- The single upright on which a lifting carriage slides, 164 cycles a day.
- Datum: the floor plate's top, z = 0.
- Bottom: an 8 mm foot plate is welded round it, with a 5 mm rubber buffer on top.
- Sliding on it: two acetal liners with a bore of 40.22 when fitted. Carriage sleeve and liners are 208 long in all and travel 250.
- Top: a second 5 mm buffer hangs under a disc, which is screwed to a plug in the column's end.
- The carriage's head comes down to z = 552.
- Load: a tilting moment of 132 N m through the liners.
- Dry, no oil. Two a year.

Everything on the column adds up to its length: foot 8, buffer 5, sleeve 208, travel 250, buffer 5, so 476 mm. That leaves 76 mm under the carriage's head for disc and screw.

The outside is the running surface. Cold-drawn precision tube in mild steel is round and smooth enough as bought, so it is only sawn, then zinc plated against rust after welding. A diameter of 40 leaves about 0.2 mm of play in the liners once it is plated.

A 3 mm wall gives 132,000 / 3,000 mm³ = 44 MPa. Stiffness matters more: with the carriage up, about 267 mm of column bends below the sleeve and leans 132,000 × 267 / (210,000 × 60,000) = 2.8 mrad, which is 0.6 mm at a point 200 mm out.

The model, in CadQuery:

```python
"""Guide column. The origin is at the middle of its length, so the floor plate's top is at z = -238."""

import cadquery as cq

DECK = 165  # underside of the floor plate, above the ground
BED_T = 8
BED_TOP = DECK + BED_T
DOWN = 50
UP = 200
GUIDE_D = 40
GUIDE_WALL = 3
GUIDE_FOOT = (62, 90, 8)
GUIDE_SLEEVE_L = 200
LINER_FLANGE = 4
BUFFER_T = 5
GUIDE_FOOT_TOP = BED_TOP + GUIDE_FOOT[2]
GUIDE_SLEEVE_Z = GUIDE_FOOT_TOP + BUFFER_T + DOWN + LINER_FLANGE
GUIDE_TOP = GUIDE_SLEEVE_Z + GUIDE_SLEEVE_L + LINER_FLANGE + UP + BUFFER_T

result = (
    cq.Workplane("XY")
    .circle(GUIDE_D / 2)
    .circle(GUIDE_D / 2 - GUIDE_WALL)
    .extrude((GUIDE_TOP - BED_TOP) / 2, both=True)
)
```
